The tail wing of a solar toy car carries a 60 x 60 mm panel (12 g, 1.6 mm thick at its edge and 3 mm in the middle, solder pads underneath 12.5 mm aft of centre) and lets a child tilt it at least 40° one way and 15° the other. Measured from the hinge axis and the car's midline, two posts offer 5.6 mm cups whose mouths face each other at ±15 mm; each is 3.2 mm deep, then continues as a 3.6 mm hole to ±19.4 mm, and holds a rubber ring of 3 mm bore and 1.5 mm cord that must be squeezed for friction, while the deck lies about 6.5 mm below the axis, ends about 17.5 mm aft of it, and carries fins that rise to about 5 mm below the axis 34 mm ahead of it. The panel goes in by hand without glue, its pair of 0.9 mm wires with a 5.8 x 4.5 mm plug passes down at the midline, and 50,000 wings are needed yearly.

Sprung hooks and hinge pins in one piece call for a tough moulded plastic, so this is ABS. Windows under the hooks and over the pins let a plain two-plate mould form both.

- **Hinge:** two legs hold the floor 8 mm above the axis, which gives 47° and 22° before the wing meets the deck. Each leg has a 5.4 mm journal for the cup and a 3.2 mm pin. The pin leaves 1.2 mm for the 1.5 mm cord, a squeeze of 20 %.
- **Panel:** it lies on four ribs with 0.2 mm of play all round. Two hooks overlap its edge by 0.55 mm. Each stands on a tongue freed by 11 mm slits, because a short stiff hook would not bend that far. Rigid stops take knocks.
- **Wires:** an 8 x 6.5 mm hole passes the plug, and a 1.6 mm notch pinches the pair ahead of the solder.

The chord of 66 mm just houses panel and clips; the 110 mm span is for looks.

The model, in CadQuery:

```python
"""Wing. A rimmed tray for the panel on two legs, each with a journal and a pin for the O-ring; origin on the hinge."""

import math
import cadquery as cq

WALL, RIB = 1.2, 1.2
DRAFT, RIB_DRAFT = 1.0, 0.6
LEAD_IN, INSIDE_R = 0.3, 0.4
SPAN, CHORD, WING_R, WING_RIM_H, WING_RIM_T = 110.0, 66.0, 5.0, 3.0, 1.5
WING_UNDER, WING_T = 8.0, 1.4
PANEL = 60.0
BACKING_T = 1.6
PANEL_PLAY = 0.2
PANEL_UNDER = WING_UNDER + 2.0
CLIP_W, CLIP_T, HOOK_W, HOOK, HOOK_H, HOOK_LIFT = 7.5, 1.4, 3.0, 0.55, 1.4, 0.9
HOOK_Z = PANEL_UNDER + BACKING_T + HOOK_LIFT
SLIT_W, SLIT_L, LEAF_L = 1.8, 11.0, 5.5  # slits free each tongue, and a slot parts it into two leaves that share the strain
NOTCH_W, NOTCH_L = 15.0, 3.5  # the rim is scalloped on both sides of each clip
STOP_L, STOP_Z = 8.0, PANEL_UNDER + BACKING_T
END_STOP_L, END_STOP_T, END_STOP_PITCH = 3.0, 1.8, 44.0  # rigid stops inside the rim take knocks fore and aft
BEARERS, BEARER_PITCH, BEARER_L = 4, 12.5, 57.0  # ribs that carry the panel
LEAD_GRIP = 1.6
LEAD_HOLE = (8.0, 6.5)  # passes the plug
LEAD_WAY, LEAD_WAY_DEPTH = (14.0, 8.0), 0.4  # a trough in the wing, from the hole to the panel's pads
SUPPORT_Y = 16.5
SUPPORT_T = 3.0
HINGE_D, HINGE_PLAY, LEG_T, LEG_W, LEG_END_R = 3.2, 0.2, 2.2, 13.0, 4.0
LEG_Y = SUPPORT_Y - (SUPPORT_T + LEG_T) / 2 - HINGE_PLAY
CUP_D = 5.6
JOURNAL_L = 1.2
GLAND_W = 2.0
CUP_MOUTH_Y, CUP_DEPTH = SUPPORT_Y - SUPPORT_T / 2, JOURNAL_L + GLAND_W
PIN_L = HINGE_PLAY + CUP_DEPTH + WALL - LEAD_IN


def lean(height, angle=DRAFT):
    """How far a drafted face moves over that height."""
    return height * math.tan(math.radians(angle))


def peg(d, y0, y1, lead=LEAD_IN):
    """A parallel peg along Y with a chamfered tip at y1."""
    return (
        cq.Workplane("XY")
        .polyline([(0, y0), (d / 2, y0), (d / 2, y1 - lead), (d / 2 - lead, y1), (0, y1)])
        .close()
        .revolve(360, (0, 0), (0, 1))
    )


def block(length, width, z0, z1, angle=DRAFT, radius=0.0):
    """A block of that size at z0 that narrows toward z1; a negative angle widens it."""
    sections = []
    for z, less in ((z0, 0), (z1, lean(abs(z1 - z0), angle))):
        section = cq.Sketch().rect(length - 2 * less, width - 2 * less)
        if radius:
            section = section.vertices().fillet(radius - less).reset()
        sections.append(section.moved(cq.Location(cq.Vector(0, 0, z))))
    return cq.Workplane("XY").placeSketch(*sections).loft(ruled=True)


def paired(part):
    """The part and its copy half a turn round Z."""
    return part.union(part.rotate((0, 0, 0), (0, 0, 1), 180))


def hook_window():
    """The opening under a clip's hook, which lets it be moulded without a slide."""
    return block(2 * (HOOK + PANEL_PLAY + 0.1), HOOK_W + 0.2, WING_UNDER, HOOK_Z).translate((PANEL / 2 - HOOK, 0, 0))


def pin_window():
    # The opening over a hinge pin does the same for the pin; the panel covers it
    return block(CUP_D, PIN_L + LEAD_IN, 0, PANEL_UNDER, -RIB_DRAFT).translate(
        (0, LEG_Y + (LEG_T + PIN_L + LEAD_IN) / 2, 0)
    )


def panel_stop(length, width):
    return block(length, width, WING_UNDER + WING_T, STOP_Z).faces(">Z").edges().chamfer(LEAD_IN)


floor, nest = WING_UNDER + WING_T, PANEL / 2 + PANEL_PLAY
trough = floor - LEAD_WAY_DEPTH

leg = (
    cq.Workplane("XZ")
    .moveTo(-LEG_END_R, 0)
    .lineTo(-LEG_W / 2, WING_UNDER)
    .lineTo(LEG_W / 2, WING_UNDER)
    .lineTo(LEG_END_R, 0)
    .threePointArc((0, -LEG_END_R), (-LEG_END_R, 0))
    .close()
    .extrude(LEG_T, both=True)
    .intersect(block(2 * LEG_W, LEG_T + 2 * lean(WING_UNDER, RIB_DRAFT), WING_UNDER, -WING_UNDER, RIB_DRAFT))
)

pin = peg(CUP_D - HINGE_PLAY, LEG_Y, CUP_MOUTH_Y + JOURNAL_L, 0.15).union(
    peg(HINGE_D, LEG_Y, LEG_Y + LEG_T / 2 + PIN_L)
)

nose, back = PANEL / 2 - HOOK, nest + CLIP_T / 2
hook = (
    cq.Workplane("XZ")
    .polyline([
        (back, HOOK_Z),
        (nose, HOOK_Z),
        (nose, HOOK_Z + 0.25),
        (nest + 0.15, HOOK_Z + HOOK_H),
        (back, HOOK_Z + HOOK_H),
    ])
    .close()
    .extrude(HOOK_W / 2, both=True)
)
clip = (
    block(CLIP_T, CLIP_W, WING_UNDER, HOOK_Z + HOOK_H)
    .translate((nest + CLIP_T / 2, 0, 0))
    .union(hook)
    .faces(">Z")
    .edges("<Y or >Y")
    .fillet(1.0)
)

edge, inner, outer = CHORD / 2, CLIP_W / 2, CLIP_W / 2 + SLIT_W
slits = (
    cq.Workplane("XY", origin=(0, 0, WING_UNDER))
    .polyline([
        (edge + 1, inner),
        (edge + 1, NOTCH_W / 2),
        (edge - NOTCH_L / 2, NOTCH_W / 2),
        (edge - NOTCH_L, outer),
        (edge - SLIT_L, outer),
        (edge - SLIT_L, inner),
    ])
    .close()
    .extrude(HOOK_Z - WING_UNDER)
    .edges("|Z")
    .edges(cq.selectors.BoxSelector((edge - SLIT_L + 1, 0, 0), (edge, NOTCH_W, 2 * HOOK_Z)))
    .fillet(2.0)
    .edges("|Z")
    .edges("<X")
    .fillet(0.8)
)
slits = slits.union(slits.mirror("XZ"))

wing = (
    block(CHORD, SPAN, WING_UNDER, WING_UNDER + WING_RIM_H, 3, WING_R)
    .cut(block(CHORD - 2 * WING_RIM_T, SPAN - 2 * WING_RIM_T, floor, WING_UNDER + WING_RIM_H, -3, WING_R - WING_RIM_T))
    .edges(">Z")
    .fillet(0.5)
    .edges(cq.selectors.BoxSelector((-CHORD, -SPAN, floor - 0.01), (CHORD, SPAN, floor + 0.01)))
    .fillet(INSIDE_R)
)

# Spring clips fore and aft, with a window under each hook
rim_gaps = (
    cq.Workplane("XY", origin=(0, 0, floor))
    .rarray(CHORD, 1, 2, 1)
    .rect(2 * (WING_RIM_T + 1), CLIP_W + SLIT_W)
    .extrude(HOOK_Z - floor)
)
leaf_slot = block(LEAF_L, HOOK_W + 0.4, WING_UNDER, floor, 0, 1.0).translate((nest - LEAF_L / 2, 0, 0))
wing = (
    wing.cut(rim_gaps)
    .union(paired(clip))
    .cut(paired(slits))
    .cut(paired(hook_window()))
    .cut(paired(leaf_slot))
)

# Bearers of the panel, and the lead's trough and notch
wing = wing.cut(block(*LEAD_WAY, trough, floor, -30, 1.5).translate((LEAD_WAY[0] / 2 + 2, 0, 0)))
for i in range(BEARERS):
    x = (i - (BEARERS - 1) / 2) * BEARER_PITCH
    wing = wing.union(block(RIB, BEARER_L, trough, PANEL_UNDER).translate((x, 0, 0)))
wing = wing.cut(block(2 * RIB, LEAD_GRIP, trough, HOOK_Z, -DRAFT).translate((BEARER_PITCH / 2, 0, 0)))

# Stops round the panel, each with a lead-in
for side in (-1, 1):
    wing = wing.union(panel_stop(STOP_L, WALL).translate((0, side * (nest + WALL / 2), 0)))
    for end in (-1, 1):
        wing = wing.union(
            panel_stop(END_STOP_T, END_STOP_L).translate(
                (end * (nest + END_STOP_T / 2), side * END_STOP_PITCH / 2, 0)
            )
        )
wing = wing.cut(block(*LEAD_HOLE, WING_UNDER, floor, -DRAFT, 1.5))

for side in (-1, 1):
    wing = wing.union(leg.translate((0, side * LEG_Y, 0)))
wing = wing.cut(paired(pin_window())).union(paired(pin))

result = wing
```
